- Two of these hold each rope sheave on a crane's lifting beam or under its bridge; 120 a year.
- Datum: the sheave's axis. The axle is 20 mm in diameter.
- Sheave: 240 mm across, 29 mm wide, for a 7 mm rope. The two parts stand 39.5 mm apart, face to face.
- The supporting tube's face is 140 mm from the axis. The narrowest tube is 50.8 mm wide, measured along the rope's run.
- On the beam, the rope comes down one side of the sheave and leaves along the beam, so it pulls sideways as well as up.
- Rope pull is 1.8 kN in work and 5.0 kN if the hoist stalls.
- A slack rope must not jump out of its groove.

The sideways pull decides the shape. At stall, half of 5.0 kN acts 140 mm above the foot: 350 N m on each cheek. A 44 mm wide, 9.53 mm thick foot has a modulus of 3,075 mm³, so it sees about 114 MPa. S355 carries that, and 44 mm still fits on the 50.8 mm tube.

To keep a slack rope in, two 8 mm pins cross the rim, 2.5 mm outside it, which is less than the rope's diameter. One sits straight below the axle and one 50 degrees round, on the rope's side. A 24 mm wide ear reaches out to the second.

The outline is laser-cut. The pin holes are drilled before welding: the lower one lies only 13.5 mm above the tube, which runs the same way as the drill and leaves no room for its chuck. A bar through each pair of pin holes keeps them in line while the cheeks are welded. The 20.2 mm axle eye is made through the pair after welding, because weld shrinkage would put separately drilled eyes out of line and tilt the sheave.

CAD program (OpenSCAD, mm):

```openscad
// Sheave cheek.

$fn = 96;
eps = 0.01;

T_PLATE = 9.53;
SHEAVE_D = 240;
SHEAVE_BEARING = [20, 42, 12];  // 6004
CHEEK_WIDE = 44;
CHEEK_HIGH = 140;
// pins across the rim keep a slack rope in its groove
ROPE_GUARD = [8, 60];
ROPE_GUARD_GAP = 2.5;
CHEEK_EAR = 24;
ROPE_GUARDS = [0, 50];  // degrees from the cheek's foot

function polar(r, angle) = [r * cos(angle), r * sin(angle)];

GUARD_PINS = [
    for (angle = ROPE_GUARDS)
        polar((SHEAVE_D + ROPE_GUARD[0]) / 2 + ROPE_GUARD_GAP, angle - 90)
];

// Holes down through a plate that lies on z = 0.
module through(points, d, thickness) {
    for (p = points)
        translate([p[0], p[1], -eps])
            cylinder(d = d, h = thickness + 2 * eps);
}

module sketch() {
    circle(d = CHEEK_WIDE);
    translate([-CHEEK_WIDE / 2, -CHEEK_HIGH])
        square([CHEEK_WIDE, CHEEK_HIGH]);
    hull()
        for (pin = GUARD_PINS)
            translate(pin)
                circle(d = CHEEK_EAR);
}

difference() {
    linear_extrude(height = T_PLATE)
        sketch();
    through([[0, 0]], SHEAVE_BEARING[0] + 0.2, T_PLATE);
    through(GUARD_PINS, ROPE_GUARD[0], T_PLATE);
}
```
